A robot's base carries a small swinging lever that stops the turning column at the end of its travel. This part is the lever's pivot.

- It stands in a 20 mm reamed hole, 23 mm deep, in a flat seat on a cast-iron base.
- The lever is 25 mm thick, with a 25 mm bore in an eye of 48 mm outside. It lies on the seat and swings 18° either way.
- The column's dog pushes the lever 122 mm from the pivot with up to 21 kN; a pad holds it 78 mm from the pivot. That leaves about 12 kN sideways on the pivot, at half the lever's thickness.
- The lever must not lift off, and must stay free without regular greasing.
- Factory air with dust and oil mist.
- 1,000 a year.

The pivot is a short cantilever. At the seat, 12,000 N × 12.6 mm over the 785 mm³ section modulus of a 20 mm shank gives about 190 MPa, which C45 bears without hardening. All its forms are round, so it is turned from bar in one piece.

The shank is 22 mm long and ground 0.03 mm over 20, for a press fit that needs no thread or pin. Above it the journal is 24.8 mm, leaving 0.2 mm of play in the lever's bore so that dirt doesn't seize it. The step between the two bears on the seat and sets the height as the pivot is pressed home.

The journal is 26 mm long for a 25 mm lever, so the head never clamps it. The head, 34 mm across and 3 mm thick, overlaps the bore by 4.5 mm all round and keeps the lever down.

The model, in build123d:

```python
"""Stop pivot."""

import math
from typing import NamedTuple
from build123d import *

DRILL_POINT = 140


class Side(NamedTuple):
    """A side from which a link is seen. A level is a coordinate along its axis; u and v are the other two, in the order x, y, z."""
    index: int
    sign: int
    frame: Location = Location()

    def at(self, level, u=0, v=0):
        point = [u, v]
        point.insert(self.index, level)
        return (self.frame * Pos(*point)).position

    @property
    def way(self):
        return self.at(self.sign) - self.at(0)

    @property
    def back(self):
        return self._replace(sign=-self.sign)

    def axis(self, u=0, v=0):
        return Axis(self.at(0, u, v), self.way)

    def plane(self, level, u=0, v=0, spin=0):
        return Plane(self.at(level, u, v), self.at(0, *polar(1, spin)) - self.at(0), self.way)

    def place(self, level, u=0, v=0, spin=0):
        return self.plane(level, u, v, spin).location


class Facing(NamedTuple):
    """A face milled flat at a level, within an outline and through a height; the island inside it is left alone."""
    name: str
    side: Side
    level: float
    outline: list
    island: list = ()
    height: float = 9


class Seat(NamedTuple):
    """A round recess from its mouth to its floor. A fit has a lead-in; a spigot of the given diameter is left standing."""
    name: str
    side: Side
    d: float
    mouth: float
    floor: float
    at: tuple = (0, 0)
    fit: bool = False
    spigot: float = 0


class Holes(NamedTuple):
    """Like holes: drill, flat (counterbores and spot faces), ream or tap. finish: how deep the reamer or tap goes; point: the drill's angle."""
    name: str
    side: Side
    kind: str
    d: float
    mouth: float
    depth: float
    spots: list
    finish: float = 0
    point: float = DRILL_POINT


class BackFaces(NamedTuple):
    """Spot faces on the far side of a flange, cut from its rim by a T-slot cutter."""
    name: str
    side: Side
    d: float
    level: float
    width: float
    spots: list


class Groove(NamedTuple):
    """A snap ring's groove in a bore on the axis, from a level outward."""
    name: str
    side: Side
    d: float
    level: float
    width: float


class Round(NamedTuple):
    """A turned piece: corners (diameter, z) of its outside and of its bore, with z rising."""
    outside: list
    inside: list = ()


def polar(r, angle):
    return r * math.cos(math.radians(angle)), r * math.sin(math.radians(angle))


def steps(start, *lands):
    """Corners of a stepped shaft or bore from z = start; each land is (diameter, z of its end)."""
    ends = [start] + [z for _, z in lands]
    return [corner for (d, z), before in zip(lands, ends) for corner in ((d, before), (d, z))]


FRONT = Side(0, 1)
TOP = Side(2, 1)
STOCK = 3
LEAD_IN = 0.5
PRESS = 0.03
RUN = 0.1
PITCH = {3: 0.5, 4: 0.7, 5: 0.8, 6: 1, 8: 1.25, 10: 1.5, 12: 1.75, 16: 2, 17: 1, 20: 1.5, 23: 1, 25: 1.5, 40: 1.5}
LEVER_THICK = 25
PIVOT_D = 25
PIVOT = Round(steps(-22, (20 + PRESS, 0), (PIVOT_D - 2 * RUN, LEVER_THICK + 1), (34, LEVER_THICK + 4)))


def rounded(corners):
    """A face through corners (point, radius)."""
    ends = []
    for (before, _), (point, r), (after, _) in zip(corners[-1:] + corners, corners, corners[1:] + corners):
        a, b = (before - point).normalized(), (after - point).normalized()
        half = math.radians(a.get_angle(b)) / 2
        ends.append((point + a * (r / math.tan(half)), point + (a + b).normalized() * (r / math.sin(half) - r), point + b * (r / math.tan(half))) if r else (point,))
    edges = []
    for here, following in zip(ends, ends[1:] + ends):
        edges += [Edge.make_three_point_arc(*here)] if len(here) == 3 else []
        edges += [Edge.make_line(here[-1], following[0])] if here[-1] != following[0] else []
    return Face(Wire(edges))


def outline(points, side=TOP, level=0):
    """A sketch through corners (u, v) or (u, v, radius), looking toward its side."""
    corners = [(side.at(level, *p[:2]), sum(p[2:])) for p in points]
    face = rounded(corners)
    return face if face.normal_at().dot(side.way) > 0 else rounded(corners[::-1])


def disc(d, side=TOP, level=0, at=(0, 0)):
    return Face(Wire.make_circle(d / 2, side.plane(level, *at)))


def spin(profile, side=TOP, at=(0, 0), mode=Mode.ADD):
    """Revolves corners (r, level) or (r, level, radius) about a side's axis."""
    revolve(rounded([(side.at(p[1], at[0] - p[0], at[1]), sum(p[2:])) for p in profile]), side.axis(*at), mode=mode)


def rod(d, side, start, end, spots=((0, 0),), mode=Mode.ADD, taper=0):
    side = side if (end - start) * side.sign > 0 else side.back
    extrude([disc(d, side, start, spot) for spot in spots], abs(end - start), taper=taper, mode=mode)


def hole_profile(holes):
    """Corners (r, depth) of one hole."""
    r = holes.d / 2
    drilled = {"tap": round(holes.d - PITCH.get(holes.d, 0), 1), "ream": round(holes.d) - 0.2}.get(holes.kind, holes.d) / 2
    point = 0 if holes.kind == "flat" else drilled / math.tan(math.radians(holes.point / 2))
    finished = [(r, holes.finish), (drilled, holes.finish)][:1 + (holes.finish < holes.depth)] if holes.finish else []
    return [(0, -1), (r, -1), *finished, (drilled, holes.depth), (0, holes.depth + point)]


def chips(cut):
    """What one face, seat or set of holes takes away."""
    side = cut.side
    with BuildPart(mode=Mode.PRIVATE) as waste:
        if isinstance(cut, Facing):
            face = outline(cut.outline, side, cut.level)
            extrude(face.cut(outline(cut.island, side, cut.level)) if cut.island else face, cut.height, dir=side.way)
        elif isinstance(cut, Seat):
            r, over, inner = cut.d / 2, cut.mouth + side.sign * (STOCK + 1), cut.spigot / 2
            lead = [(r, cut.mouth - side.sign * LEAD_IN), (r + LEAD_IN, cut.mouth), (r, cut.mouth)] if cut.fit else []
            spin([(inner, cut.floor), (r, cut.floor), *lead, (r, over), (inner, over)], side, cut.at)
        elif isinstance(cut, Groove):
            rod(cut.d, side, cut.level, cut.level + side.sign * cut.width)
        elif isinstance(cut, BackFaces):
            rod(cut.d, side, cut.level, cut.level - side.sign * cut.width, cut.spots)
        else:
            spin([(r, -depth) for r, depth in hole_profile(cut)])
    return [side.place(cut.mouth, *spot) * waste.solid() for spot in cut.spots] if isinstance(cut, Holes) else waste.solids()


def machine(cuts):
    """Takes faces, seats and holes out of the part that is being built."""
    if cuts:
        add([solid for cut in cuts for solid in chips(cut)], mode=Mode.SUBTRACT)


def contour(corners, outward, stock=None):
    """Points (r, z) along a turned outside (outward = 1) or bore (-1), with its square edges and mouths chamfered. stock: what stays on each ground diameter."""
    points, ends = [], [(corners[0][0] - outward * 9, corners[0][1]), *corners, (corners[-1][0] - outward * 9, corners[-1][1])]
    for before, (d, z), after in zip(ends, ends[1:], ends[2:]):
        extra = (stock or {}).get(d, 0)
        r, edge = d / 2 + outward * extra, d / 2 - outward * LEAD_IN
        if outward < 0 and corners[0][1] < z < corners[-1][1]:
            points.append((r, z))
        elif before[1] == z and after[0] == d and outward * (d - before[0]) > 5 * LEAD_IN:
            points += [(edge, z), (r, z + LEAD_IN + extra)]
        elif after[1] == z and before[0] == d and outward * (d - after[0]) > 5 * LEAD_IN:
            points += [(r, z - LEAD_IN - extra), (edge, z)]
        else:
            points.append((r, z))
    return points


def turn(blank):
    outside = contour(blank.outside, 1)
    inside = contour(blank.inside, -1) if blank.inside else [(0, outside[0][1]), (0, outside[-1][1])]
    spin(outside + inside[::-1])


def key_sketch(key, z):
    with BuildSketch(FRONT.plane(key.d / 2 - key.depth, 0, z, 90), mode=Mode.PRIVATE) as sketch:
        SlotOverall(key.length, key.width)
    return sketch.sketch


def cut_keyseats(keys):
    for key, z in keys:
        extrude(key_sketch(key, z), key.height, mode=Mode.SUBTRACT)


blank = PIVOT
keys = ()
cuts = ()

with BuildPart() as piece:
    turn(blank)
    cut_keyseats(keys)
    machine(cuts)

result = piece.part
```
